An electromagnet holds the robot's spring-loaded safety leg until power fails. We need the plate on the leg's tail that the magnet grips.

The magnet is 18 mm across, gives 45 N on a flat, close face, and has to hold 26 N of spring force. The leg is 19.05 mm square, with M3 threads at (5, 5) and (−5, −5) from its centreline, to the right and up as seen from the magnet. It runs in a tube 45.2 mm wide inside, whose floor is 9.9 mm below that centreline. The leg's tail needs guiding sideways. Two springs, 9 mm across, lie beside the leg at 16 mm each side, level with the centreline, and the plate must pass them.

Once the leg is out, a 5 mm pin drops 5 mm below the leg's top, behind the plate, and the floor pushes the leg back against it with about 230 N. Indoor air; 30 a year.

A magnet's pull fades with any air gap, so flatness and iron matter most. I cut the plate by laser from mild steel and grind both faces flat to 4 mm. Zinc of 5 µm keeps rust away and costs hardly any gap. The two countersinks go 0.2 mm deeper than the screws need, so no head holds the magnet off.

The plate is 18.8 mm square and stays inside the leg's outline while reaching past the magnet's rim all round. The two countersinks, 7.2 mm across, do lie under the magnet, and take about 65 of its 254 mm². If the pull falls in step, 45 × (1 − 65 / 254) = 33 N is left to hold 26 N. The true loss depends on where the magnet's poles lie, so measure the pull on the first plate, with its screws in.

For guidance it has a foot along its lower edge, 44.4 mm wide and 4 mm high. That leaves 0.4 mm to each wall of the tube. The foot's top lies 5.4 mm below the centreline and passes 0.9 mm under the springs; its underside clears the floor by 0.5 mm.

The latch pin overlaps the plate's top by 4.9 mm. The round pin touches along a line, with 230 / 4.9 = 47 N/mm. Steel on steel, that peaks at √(47 × 115 000 / (π × 2.5)) = 830 MPa, and mild steel starts to yield at about 400 MPa in such a contact. So the pin leaves a mark, on the face that the magnet grips. Even if the steel gave way until the pressure fell to its yield strength of 235 MPa, the mark would be 47 / 235 = 0.2 mm wide and 0.2² / (8 × 2.5) = 0.002 mm deep, less than the zinc, which does no harm there.

The model, in build123d:

```python
"""Armature. The magnet holds it; its foot passes under the springs and guides the leg's tail between the tube's walls.
Origin on the leg's centreline, at the end of its tail; y points to the magnet and z up, so x runs to the left as seen from the magnet."""

from build123d import *

CLEAR = {2: 2.4, 2.5: 2.9, 3: 3.4, 4: 4.5, 5: 5.5, 6: 6.6}
COUNTERSINK = 6.8
ARMATURE = 18.8
ARMATURE_T = 4
ARMATURE_FOOT = (44.4, 4)
ARMATURE_SCREWS = ((5, 5), (-5, -5))
ARMATURE_SUNK = 0.2
BACKWARD = Rot(-90, 0, 0)


def spots(frame, points, z=0, turn=Location()):
    return [frame * Pos(x, y, z) * turn for x, y in points]


def chamfered(section):
    points = []
    for k, (r, z, *size) in enumerate(section):
        here = Vector(r, z)
        ends = [here + (Vector(*section[n % len(section)][:2]) - here).normalized() * size[0] for n in (k - 1, k + 1)] if size else [here]
        points += [(p.X, p.Y) for p in ends]
    return points


def half_section(section):
    with BuildSketch(Plane.XZ) as half:
        Polygon(*chamfered(section), align=None)
    return half.sketch


def countersunk_hole(depth, sunk=0):
    """Half section of the hole for an ISO 10642 M3."""
    r, rim = CLEAR[3] / 2, COUNTERSINK / 2 + sunk
    return half_section(((0, -depth), (r, -depth), (r, r - rim), (rim, 0), (rim, 1), (0, 1)))


with BuildPart() as armature:
    with BuildSketch(Plane.XZ) as outline:
        Rectangle(ARMATURE, ARMATURE)
        with Locations((0, -ARMATURE / 2)):
            Rectangle(*ARMATURE_FOOT, align=(Align.CENTER, Align.MIN))
        fillet(outline.vertices(), 1)
    extrude(amount=-ARMATURE_T)
    for place in spots(BACKWARD, ARMATURE_SCREWS, ARMATURE_T):
        revolve(place * countersunk_hole(ARMATURE_T, ARMATURE_SUNK), Axis(place), mode=Mode.SUBTRACT)

result = armature.part
```
